The steered drive wheel of a pallet truck hangs under a removable steel shelf. A support on each side joins the shelf to the chassis, and the two sides are mirror images.

- Datum: the steering axis, with x to the side and y to the rear. The shelf's underside is the seat.
- Chassis faces to join: a side rib at x = 200, from y = -156 to 145, whose top is 5 below the seat; and a cross wall at y = 145.
- The shelf has holes for M10 screws at (185, -125), (185, 50) and (85, 130), and for a 10 dowel at (185, 100).
- Keep clear: a bearing of radius 120 about the axis, a gear from 27 below the seat downward, and a pipe passage 26 wide at (144, 104).
- The wheel pushes the shelf up with as much as 7.5 kN.
- 120 are needed a year.

Because the wheel pushes upward, the shelf pulls on its screws, and thread length decides the thickness. Plate of 20 gives each M10 two diameters of thread. Six screws share 7.5 kN, or 1.25 kN each on average. The plate ends 7 above the gear.

The outline is an L. One arm, 30 wide, follows the rib, and the other, 27 deep, follows the cross wall to x = 60. Its inner corner leaves the pipe passage open, and both arms stay outside the bearing. The top stands 5 above the rib, so the weld there does not lift the shelf.

All holes go straight through and the plate is flat. One laser-cut S355 piece therefore serves both sides, turned over. The screw holes are tapped before welding. The dowel hole is reamed afterwards from a template of the shelf, since welding shifts it.

The model, in build123d:

```python
"""Shelf ledge. Drawn for the right side about its middle plane; the left one lies the other way up. Both are welded in on one flat jig plate."""

from build123d import *

FRONT_Y = -170
SEAM_Y = 145
SKIN = 6
PLATE = 8
RIB_X = 200
LEDGE_IN = 170
LEDGE_END = 60
LEDGE_Y = 118
LEDGE_T = 20
LEDGE_SCREWS, LEDGE_DOWEL, SHELF_DOWEL = [(185, -125), (185, 50), (85, 130)], (185, 100), 10
SEAT_PRESS = 0.02  # the seat of a ball bearing, a bush or a pressed pin is this much under its outside (N7)
CUT = Mode.SUBTRACT


def tight(diameter):
    return round(diameter - SEAT_PRESS, 2)


def outline(points, radii=None, mode=Mode.ADD):
    """A polygon in the open sketch; radii: {index of a corner: radius}."""
    add(rounded(points, radii or {}), mode=mode)


def rounded(points, radii):
    face = Face(Wire.make_polygon([Vector(*p) for p in points]))
    if face.normal_at().Z < 0:
        face = Face(Wire.make_polygon([Vector(*p) for p in reversed(points)]))
    for index, radius in radii.items():
        face = face.fillet_2d(radius, [face.vertices().sort_by_distance(Vector(*points[index]))[0]])
    return face


def holes(points, diameter):
    with Locations(*points):
        Circle(diameter / 2, mode=CUT)


front = FRONT_Y + SKIN + PLATE
with BuildPart() as ledge:
    with BuildSketch():
        outline([(LEDGE_IN, front), (RIB_X, front), (RIB_X, SEAM_Y), (LEDGE_END, SEAM_Y), (LEDGE_END, LEDGE_Y), (LEDGE_IN, LEDGE_Y)], {0: 5, 4: 5, 5: 10})
        holes(LEDGE_SCREWS, 10)
        holes([LEDGE_DOWEL], tight(SHELF_DOWEL))
    extrude(amount=LEDGE_T / 2, both=True)

result = ledge.part
```
